A white toy robot's head carries a raised crest in the accent colour along its crown, from above the forehead to the back. The head is two shells that meet in an upright plane through the neck, and it has to open for repair with the crest in place. You design the crest's forward portion; a colleague does the rest.

The datum is the joint plane at the head's middle; heights are from the floor. The forward shell reaches 22.9 mm ahead of the plane at 251 high, 19.4 at 256, 13.8 at 260 and 6 at 263, where it ends in a flat top. Its half widths there are 19.6, 17.2, 13 and 6.5 mm. In the top, at the joint, is a notch 6.2 mm wide and 1.7 mm deep from the plane, cut through the shell's 1.5 mm ABS wall. The raised bezel round a brow trim ends at 253.2.

The colour must not rub off. The robot lands on its head when it falls. 200,000 a year.

The head must open with the crest on, so this piece ends 0.05 mm short of the joint plane and stays with the forward shell. A one-piece crest would lock the shells together.

It is moulded in coloured ABS, so a scratch bares no other colour. ABS also bonds to the ABS shell with solvent cement. Its underside follows the crown with a 0.15 mm gap for that cement.

Half a tab, 6 mm wide and 1.55 mm deep, drops into the notch and sets the crest square while the cement dries. It sits at the joint, so it needs no hole in the shell.

The crest is 18 mm wide at the joint and narrows forward to a blunt point nearly 21 mm ahead, just above the brow. It rises about 2 mm over the crown, to 265 mm. That is enough to read as a separate shape and thin enough to mould without sinks. The end at the joint leans by 0.7° for draft.

The model, in CadQuery:

```python
"""Crest front."""

import math
import cadquery as cq

DRAFT, BOSS_DRAFT = 1.5, 0.7
SEAM = 0.05  # each half ends this far short of the joint plane


def mirrored(half):
    """A whole outline from its half on the +x side."""
    return (*half, *((-x, y) for x, y in half[::-1] if x))


# rows (z, half width, front depth, exponent of the oval)
HEAD = ((220.3, 13.2, 22.3, 2.3), (223, 15.6, 24.3, 2.4), (228, 17.8, 25, 2.5), (233, 18.9, 24.9, 2.55), (240, 19.8, 24.7, 2.55), (246, 20.1, 24.3, 2.5),
        (251, 19.6, 22.9, 2.4), (256, 17.2, 19.4, 2.35), (260, 13, 13.8, 2.3), (263, 6.5, 6, 2.3))
HEAD_ROWS = [(z, -w, w, front, n) for z, w, front, n in HEAD]
CREST = mirrored(((0, -20.6), (4.6, -19.8), (6.2, -15), (8.8, -9), (9, 12), (5, 33), (0, 33)))  # in plan
CREST_ROWS = ((246, -26.2, 30.8, 22, 2.5), (251, -25, 29.6, 21.5, 2.4), (256, -21.8, 26.4, 19.6, 2.35), (260, -17, 21.5, 16, 2.3), (263, -11, 14.8, 11.6, 2.3), (265, -2.5, 5.5, 4, 2.2))
CREST_END, CREST_TAB = 249, (3, 1.6)


def half_outline(row):
    """The corners (along the parting, along the pull) of a row's half section, an oval."""
    _, v0, v1, h, n = row
    turns = [math.radians(t) for t in (0, 9, 27, 48, 69, 90, 111, 132, 153, 171, 180)]
    grow = (1, 1.008, 1.017, 1.022, 1.02, 1.014, 1.02, 1.022, 1.017, 1.008, 1)
    corners = []
    for t, g in zip(turns, grow):
        r = g * (abs(math.cos(t)) ** n + math.sin(t) ** n) ** (-1 / n)
        c, s = math.cos(t) * r, math.sin(t) * r
        corners.append(((v0 + v1) / 2 - (v1 - v0) / 2 * c * (1 - 0.05 * s), h * s))
    return corners


def through(rows, count):
    """So many rows at even steps, on curves that pass through the given ones and never overshoot them."""
    steps = [math.hypot(b[0] - a[0], max(abs(v - u) for u, v in zip(a[1:4], b[1:4]))) for a, b in zip(rows, rows[1:])]
    rates = [[(v - u) / h for u, v in zip(a, b)] for a, b, h in zip(rows, rows[1:], steps)]
    slopes = [rates[0], *([2 * p * q / (p + q) if p * q > 0 else 0 for p, q in zip(a, b)] for a, b in zip(rates, rates[1:])), rates[-1]]
    starts, out = [sum(steps[:k]) for k in range(len(steps) + 1)], []
    for i in range(count):
        s = i * starts[-1] / (count - 1)
        k = max(j for j in range(len(steps)) if starts[j] <= s)
        t, h = (s - starts[k]) / steps[k], steps[k]
        out.append([(1 + 2 * t) * (1 - t) ** 2 * a + t * (1 - t) ** 2 * h * p + t * t * (3 - 2 * t) * b + t * t * (t - 1) * h * q for a, b, p, q in zip(rows[k], rows[k + 1], slopes[k], slopes[k + 1])])
    return out


def inset(nets, wall, closed):
    """Sections (level, corners) moved in by a wall's thickness, square to the skin."""
    out = []
    for k, (level, corners) in enumerate(nets):
        moved, n = [], len(corners)
        for j, corner in enumerate(corners):
            p = cq.Vector(corner)
            sides = [(cq.Vector(corners[(i + 1) % n]) - cq.Vector(corners[i])).normalized() for i in (j - 1, j) if closed or 0 <= i < n - 1]
            way = cq.Vector(sides[0].y + sides[-1].y, -sides[0].x - sides[-1].x, 0).normalized() * (-1 if closed else 1)
            if len(sides) == 1:
                way = cq.Vector(math.copysign(1, way.x), 0, 0)
            slopes = [math.hypot(1, (cq.Vector(near[j]) - p).dot(way) / (at - level)) for at, near in nets[max(k - 1, 0):k] + nets[k + 1:k + 2]]
            reach = wall * min(sum(slopes) / len(slopes), 3) / abs(way.cross(sides[0]).z)
            moved.append((p.x + way.x * reach, p.y + way.y * reach))
        out.append((level, moved))
    return out


def between(nets, low, high):
    """The sections from one level to another; the outermost are moved there."""
    def at(level):
        k = min(max(sum(n[0] <= level for n in nets) - 1, 0), len(nets) - 2)
        t = min(max((level - nets[k][0]) / (nets[k + 1][0] - nets[k][0]), -0.3), 1.3)
        return level, [(a + (c - a) * t, b + (d - b) * t) for (a, b), (c, d) in zip(nets[k][1], nets[k + 1][1])]
    return [at(low), *(n for n in nets if low + 0.3 < n[0] < high - 0.3), at(high)]


def smooth_curve(poles):
    """One smooth curve along a polygon: the uniform cubic B-spline with these poles."""
    last = len(poles) - 3
    points = [poles[0]]
    for u in range(1, last):
        a, b, c = poles[u:u + 3]
        low, high = max(u - 2, 0), min(u + 2, last)
        before = a + (b - a) * ((u - low) / (u + 1 - low))
        after = b + (c - b) * (1 / (high - u + 1))
        points.append((before + after) * 0.5)
    points.append(poles[-1])
    tangents = [(poles[1] - poles[0]) * 3, (poles[-1] - poles[-2]) * 3]
    return cq.Edge.makeSpline(points, tangents=tangents, parameters=[float(u) for u in range(last + 1)], scale=False)


def skin(rows, spot, rise=0):
    """The half of a form on one side of its parting, and a little beyond it, raised by so much.
    spot: gives the point u along the pull, v along the parting and z high."""
    rows = through(rows, 3 * len(rows))
    nets = [(r[0], half_outline(r)) for r in rows]
    if rise:
        nets = between(inset(nets, -rise, False), nets[0][0] - rise, nets[-1][0] + rise)
        flat_rows = [(z, c[0][0], c[-1][0], c[len(c) // 2][1], *(v for p in c for v in p)) for z, c in nets]
        nets = [(r[0], list(zip(r[4::2], r[5::2]))) for r in through(flat_rows, len(rows))]
    wires = []
    for level, corners in nets:
        tilt = math.tan(math.radians(DRAFT)) * (1 - 2 * (level - nets[0][0]) / (nets[-1][0] - nets[0][0]))  # draft on both ends
        ends = [(p[0] - (q[0] - p[0]) / q[1], -1) for p, q in (corners[:2], corners[:-3:-1])]
        points = [cq.Vector(*spot(u, v, level + tilt * u)) for v, u in (ends[0], *corners[1:-1], ends[1])]
        wires.append(cq.Wire.assembleEdges([smooth_curve(points), cq.Edge.makeLine(points[-1], points[0])]))
    return cq.Workplane(obj=cq.Solid.makeLoft(wires))


def grown(outline, by):
    """A counterclockwise polygon moved outward all round."""
    return inset([(0, outline), (1, outline)], -by, True)[0][1]


def rounded_polygon(points, edge):
    """A polygon with an arc in each corner, which begins so far before the corner."""
    arcs = []
    for a, p, b in zip(points[-1:] + points, points, points[1:] + points[:1]):
        if (a - p).cross(b - p).Length < 1e-6:
            continue
        reach = min(edge, 0.42 * (a - p).Length, 0.42 * (b - p).Length)
        arcs.append(cq.Edge.makeTangentArc(p + (a - p).normalized() * reach, p - a, p + (b - p).normalized() * reach))
    return cq.Wire.assembleEdges([e for arc, after in zip(arcs, arcs[1:] + arcs[:1]) for e in (arc, cq.Edge.makeLine(arc.endPoint(), after.startPoint()))])


def prism(outline, start, end, draft, edge, true):
    """An outline drawn upward. It narrows from start to end by the draft, and has its given size at true."""
    slope = math.tan(math.radians(draft))
    rings = [[cq.Vector(x, y, z) for x, y in grown(outline, (true - z) * slope)] for z in (start, end)]
    return cq.Workplane(obj=cq.Solid.makeLoft([rounded_polygon(ring, edge) for ring in rings], True))


side = -1

half = skin(CREST_ROWS, lambda u, v, z: (u, v, z)).intersect(
    cq.Workplane("XY", origin=(0, 0, 255)).box(100, 200, 100, centered=(False, True, True))
)
head = skin(HEAD_ROWS, lambda u, v, z: (v, side * u, z), 3 * SEAM)

# its tab in the head's seam
tab = (
    cq.Workplane(cq.Plane((0, 0, 263.6), (1, 0, 0), (0, 0, -1)))
    .rect(2 * CREST_TAB[0], 2 * CREST_TAB[1])
    .extrude(2, taper=DRAFT)
)

front = (
    cq.Workplane(cq.Plane((0, side * SEAM, 261.6), (1, 0, 0), (0, side, -math.tan(math.radians(BOSS_DRAFT)))))
    .rect(200, 200)
    .extrude(100)
)

result = (
    half.union(half.mirror("YZ"))
    .intersect(prism(CREST, CREST_END, 268, 2, edge=2.5, true=260))
    .cut(head)
    .union(tab)
    .intersect(front)
)
```
